- Turning cap of an outrunner motor: joins the magnet ring to the shaft and carries two folding propeller blades.
- Datum: the motor's axis; heights are above the arm tube's axis.
- Shaft: 25 mm; its flange sits at 116. The bearing's inner ring, 28.8 mm across, ends at 96.
- Magnet ring: bore 105, outside 111, top at 102. Its magnets run 0.5 mm from the stator and end at 95. Windings reach 99.5, and 48 mm off the axis.
- Blades: each turns on a 12 mm steel sleeve, 38 mm off the axis, on opposite sides. Sleeve foot at 115, thrust washer's seat at 120.5. An M6 bolt through each sleeve ends at 101.3.
- A fan with 19 mm holes at the blade pivots must be driven. Its underside slopes from 114 at 26 mm off the axis to 108 at 64 mm.
- Each blade pulls 2.8 kN; a plate above takes half.
- 19 N·m peak, 2,050 rpm at full thrust, 230 N along the shaft either way.
- Outdoors, dust and spray. 240,000 a year.

The 0.5 mm magnet gap decides the machining. The bell is die-cast in A380, then the shaft bore and the ring's spigot are turned in one chucking, so they share an axis. The bore is 24.96 mm, a press fit. The spigot is 104.96 mm and leaves a bond line.

Two 19 mm posts carry the blades and also drive the fan. Each has a flat-bottomed seat 5.5 mm deep for the sleeve: 1,400 N / (12 × 5.5) = 21 MPa. M6 threads run below the seats. The blade's pull acts near the post's top and bends it outward, so two 6 mm webs rise to 112 and tie each post to the hub. At 112.6 the webs' outer corners would reach 0.09 mm into the fan's underside; at 112 they clear it by 0.5 mm.

Six spokes, 8 mm wide and 3 mm high, join hub and rim and leave the space between them open for air. The four without posts carry ribs up to 110. The spokes start at 102, which is 2.5 mm clear of the windings. The hub fills the length between bearing and flange, so it passes thrust both ways.

The part in build123d (millimetres):

```python
"""Motor bell."""

import math
from collections import namedtuple
from functools import cache
from build123d import *

Z = Vector(0, 0, 1)
BOTH = (1, -1)
PITCH = {2.5: 0.45, 3: 0.5, 4: 0.7, 5: 0.8, 6: 1, 8: 1, 12: 1, 16: 1}  # M8, M12 and M16 are fine threads
BEARING_BORE = 25
BEARING_W = 7
BEARING_Z = (54, 89)
TOWER_TOP = BEARING_Z[1] + BEARING_W
RING_D, RING_BORE, RING_Z = 111, 105, (60, 102)
HUB_TOP, RIM_TOP, SPIGOT_Z, POST_WEB_TOP = 116, 105, 98, 112  # the webs end 0.5 under the fan
SHAFT_TIGHT = 0.04  # in the bell
BLADE_Z = 128
BLADE_PIVOT = 38
BLADE_ROOT_T = 12
BLADE_WASHER_T = 1.5
POST_D = 19
POST_TOP = BLADE_Z - BLADE_ROOT_T / 2 - BLADE_WASHER_T
SLEEVE_D = 12
SLEEVE_Z = 115


def inset(corners, by, least=0.3):
    """A polygon of (x, y[, radius]) corners, moved inward; round corners keep the least radius."""
    points = [Vector(*c[:2]) for c in corners]
    turn = math.copysign(1, sum(a.cross(b).Z for a, b in zip(points, points[1:] + points[:1])))
    moved = []
    for k, (corner, point) in enumerate(zip(corners, points)):
        a, b = (point - points[k - 1]).normalized(), (points[(k + 1) % len(points)] - point).normalized()
        at = point + Z.cross(a + b) * (turn * by / (1 + a.dot(b)))
        radius = max(corner[2] - by * math.copysign(1, turn * a.cross(b).Z), least) if corner[2:] and corner[2] else 0
        moved.append((at.X, at.Y, radius))
    return moved


def outline(corners):
    """The face inside a polygon of (x, y[, radius]) corners."""
    face = Face(Wire.make_polygon([c[:2] for c in corners]))
    for x, y, *radius in corners:
        if radius and radius[0]:
            face = face.fillet_2d(radius[0], [min(face.vertices(), key=lambda v: math.hypot(v.X - x, v.Y - y))])
    return face


def oblong(width, height, radius=0, at=(0, 0)):
    return [(at[0] + a * width / 2, at[1] + b * height / 2, radius) for a, b in ((1, 1), (-1, 1), (-1, -1), (1, -1))]


def circle_of(radius, count, start=0):
    return [(radius * math.cos(a), radius * math.sin(a)) for a in (math.radians(start + 360 * k / count) for k in range(count))]


def pad(corners, start, end, draft=0, on=Plane.XY):
    """An extrusion that has the given outline at start and narrows by the draft toward end."""
    first = Pos(0, 0, start) * outline(corners)
    if not draft:
        return on * Solid.extrude(first, Z * (end - start))
    last = Pos(0, 0, end) * outline(inset(corners, abs(end - start) * math.tan(math.radians(draft))))
    return on * Solid.make_loft([first.outer_wire(), last.outer_wire()], ruled=True)


def boss(d, start, end, at=(0, 0), draft=0, on=Plane.XY):
    """A cylinder that is d across at start and narrows by the draft toward end."""
    length, base = abs(end - start), Plane((*at, start), z_dir=Z * (end - start))
    if not draft:
        return on * Solid.make_cylinder(d / 2, length, base)
    return on * Solid.make_cone(d / 2, d / 2 - length * math.tan(math.radians(draft)), length, base)


def turned(corners, on=Plane.XY):
    """A revolve of (radius, height[, corner radius]) corners."""
    return on * Solid.revolve(Plane.XZ * outline(corners), 360, Axis.Z)


def around(shape, count, start=0):
    return [Rot(0, 0, start + 360 * k / count) * shape for k in range(count)]


def join(*shapes):
    add(list(shapes))


def cut(*shapes):
    add(list(shapes), mode=Mode.SUBTRACT)


Bore = namedtuple("Bore", "at along d depth kind", defaults=["drill"])
LEAD_IN = 0.6


def pilot(bore):
    """Diameter and depth of the drill that goes in first."""
    if bore.kind == "tap":
        return round(bore.d - PITCH[bore.d], 2), bore.depth + 2 * PITCH[bore.d]
    return (round(bore.d - 0.2, 1), bore.depth + 0.5) if bore.kind in ("ream", "sink") else (bore.d, bore.depth)


def machined(blank, bores):
    def room(bore):
        d, depth = pilot(bore)
        tip = 0 if bore.kind == "flat" else 0.3 * d
        step = [(bore.d / 2, bore.depth), (d / 2, bore.depth)] if d < bore.d else []
        mouth = [(bore.d / 2 + LEAD_IN, -1), (bore.d / 2 + LEAD_IN, 0), (bore.d / 2, LEAD_IN)] if bore.kind in ("ream", "sink") else [(bore.d / 2, -1)]
        return turned([(0, -1), *mouth, *step, (d / 2, depth), (0, depth + tip)], Plane(bore.at, z_dir=bore.along))

    with BuildPart() as piece:
        add(blank)
        cut(*map(room, bores))
    return piece.part


def gate_flat(radius, z):
    """A flat on a round rim, where the gate is trimmed."""
    return pad(oblong(2, 10, at=(radius - 0.95, 0)), z, z + 3, 0.6)


@cache
def motor_bell_casting():
    under = RING_Z[1]
    with BuildPart() as bell:
        add(turned([(12.1, TOWER_TOP), (14.2, TOWER_TOP), (14.3, SPIGOT_Z), (17.8, SPIGOT_Z), (18, under), (17.6, HUB_TOP), (12.2, HUB_TOP), (11.8, under)]))
        add(turned([(50, SPIGOT_Z), (52.8, SPIGOT_Z), (53, under), (RING_D / 2, under), (55.3, RIM_TOP), (50, RIM_TOP), (49.8, under)]))
        join(gate_flat(RING_D / 2, under), *around(pad(oblong(36, 8, at=(34, 0)), under, RIM_TOP, 3), 6), *[rib for start in (60, 120) for rib in around(pad(oblong(26, 4, at=(29, 0)), under, 110, 2), 2, start)])
        join(*[web for side in BOTH for web in around(pad(oblong(20, 6, at=(24.5, side * 6.4)), under, POST_WEB_TOP, 1.5), 2)])  # carry the blades' pull to the hub
        for at in circle_of(BLADE_PIVOT, 2):
            join(boss(POST_D, under, POST_TOP, at, 1))
            cut(boss(4.6, POST_TOP, under, at, 1), boss(SLEEVE_D - 1, POST_TOP, SLEEVE_Z + 0.5, at, 3))
    return bell.part


SLEEVE_SEATS = [Bore((*at, POST_TOP), -Z, SLEEVE_D, POST_TOP - SLEEVE_Z, "flat") for at in circle_of(BLADE_PIVOT, 2)]
MOTOR_BELL_BORES = [Bore((*at, SLEEVE_Z), -Z, 6, SLEEVE_Z - RING_Z[1] + 2, "tap") for at in circle_of(BLADE_PIVOT, 2)]

with BuildPart() as bell:
    add(motor_bell_casting())
    cut(boss(BEARING_BORE - SHAFT_TIGHT, TOWER_TOP, HUB_TOP))
    cut(turned(oblong(6, 6, at=(RING_BORE / 2 + 3 - 0.02, RING_Z[1] - 3))))  # spigot for the magnet ring, with its bond line

result = machined(bell.part, SLEEVE_SEATS + MOTOR_BELL_BORES)
```
